The robot's battery is changed from underneath. This door carries it and closes the opening; a technician opens it with one key.

Origin: middle of the battery bay, at the underside of the chassis floor.
- **Bay opening:** 116 × 72 mm, long side along x. A slot 36 mm wide runs on from it to x = -116, below the battery's plug and the fuses. Where it leaves the bay, it passes the bay's 2 mm end wall through a gap 24 mm wide.
- **Threads:** M4, facing down, at x = ±50, y = ±43.
- **Side rim:** lies against the floor's underside from x = -122 outward, 6 mm deep.
- **Battery:** 112 × 68 mm, 0.88 kg. It must rest 1.5 mm above the floor's underside, and foam presses on it from above.

The floor's underside is 90 mm above the ground; don't hang more than 15 mm below it. Puddle spray comes from below, and whatever water gets in must get out. Kerbs shake the battery. Quantity: ten a year.

One plate covers both the bay and the slot, so four screws free the battery, its plug and the fuses together. It is 3 mm PETG, printed flat with the ribs up. It laps the edge of the opening by at least 4 mm all round, against spray.

Five cross ribs, 1.5 mm high and 4 mm wide, carry the battery at the height asked for. They are 71 mm long in the 72 mm opening, and the outer two stand 0.5 mm from its ends, so they also locate the door while the screws go in. A lengthwise rib stiffens the narrow tail, which has no screws of its own.

The screws sit close to the battery's long sides, so its weight has a short way to them. Their 4.5 mm holes leave play for the printed floor.

The ribs divide the tail into two halves, and the space under the battery into six pockets. Each of these eight has a 3 mm weep hole of its own: with a single hole in the tail, the other seven could hold water up to 1.5 mm deep.

CAD program (build123d, mm):

```python
"""Battery door. Here z counts from the ground, so the floor's underside lies at z = 90."""

from build123d import *

floor_z = 90
floor_t = 1.5
floor_top = floor_z + floor_t
battery_size = (112, 68, 58)
battery_play = 2
bay_l, bay_w = (size + 2 * battery_play for size in battery_size[:2])
service_x0, service_w = -116, 36  # the bay's opening runs on under the pack's plug and the fuses
door_t, door_lap, door_screws = 3, 5, (50, 43)
clearance_d = {2.2: 2.6, 2.9: 3.4, 3: 3.4, 4: 4.5, 5: 5.5}
X, Y, Z = Vector(1, 0, 0), Vector(0, 1, 0), Vector(0, 0, 1)
DOWN = (Align.CENTER, Align.CENTER, Align.MAX)
SIDES = (1, -1)


def at(x, y, z, way=Z):
    """A place whose z axis points along way; its x axis lies level."""
    return Plane((x, y, z), x_dir=Y if abs(way.X) > 0.5 else X, z_dir=way).location


def raised(places, by):
    return [place * Pos(0, 0, by) for place in places]


DOOR_HOLES = [at(s * door_screws[0], e * door_screws[1], floor_z, -Z) for s in SIDES for e in SIDES]


def block(x0, x1, y0, y1, z0, z1, mode=Mode.ADD):
    with Locations(((x0 + x1) / 2, (y0 + y1) / 2, (z0 + z1) / 2)):
        Box(abs(x1 - x0), abs(y1 - y0), abs(z1 - z0), mode=mode)


def holes(places, d, depth):
    with Locations(*places):
        Cylinder(d / 2, depth, align=DOWN, mode=Mode.SUBTRACT)


def pads(places, w, h, depth, mode=Mode.ADD):
    """Square pads or pockets that hang from their places."""
    with Locations(*places):
        Box(w, h, depth, align=DOWN, mode=mode)


def prism(plane, points, length, both=False, mode=Mode.ADD):
    with BuildSketch(plane, mode=Mode.PRIVATE) as section:
        Polygon(*points, align=None)
    extrude(section.sketch, amount=length, dir=plane.z_dir, both=both, mode=mode)


x, y = (size + 6 for size in door_screws)
half = [(bay_l / 2 + door_lap, y), (-x, y), (-x - y + service_w / 2 + door_lap, service_w / 2 + door_lap), (service_x0 - door_lap, service_w / 2 + door_lap)]
with BuildPart() as door:
    prism(Plane.XY.offset(floor_z - door_t), half + [(u, -v) for u, v in reversed(half)], door_t)
    fillet(door.edges().filter_by(Axis.Z), 4)
    # Ribs carry the pack and locate the door in the opening
    with GridLocations((bay_l - 5) / 4, 0, 5, 1):
        pads([at(0, 0, floor_top)], 4, bay_w - 1, floor_t)
    block(service_x0 + 0.5, 0, -2, 2, floor_z, floor_top)
    holes(raised(DOOR_HOLES, door_t), clearance_d[4], door_t)
    # A weep hole for each half of the tail and each pocket between the ribs
    weeps = [(u, v) for u in (-bay_l / 2 - 20, -42, -14) for v in (10, -10)] + [(14, 0), (42, 0)]
    holes([at(u, v, floor_z) for u, v in weeps], 3, door_t)

result = door.part
```
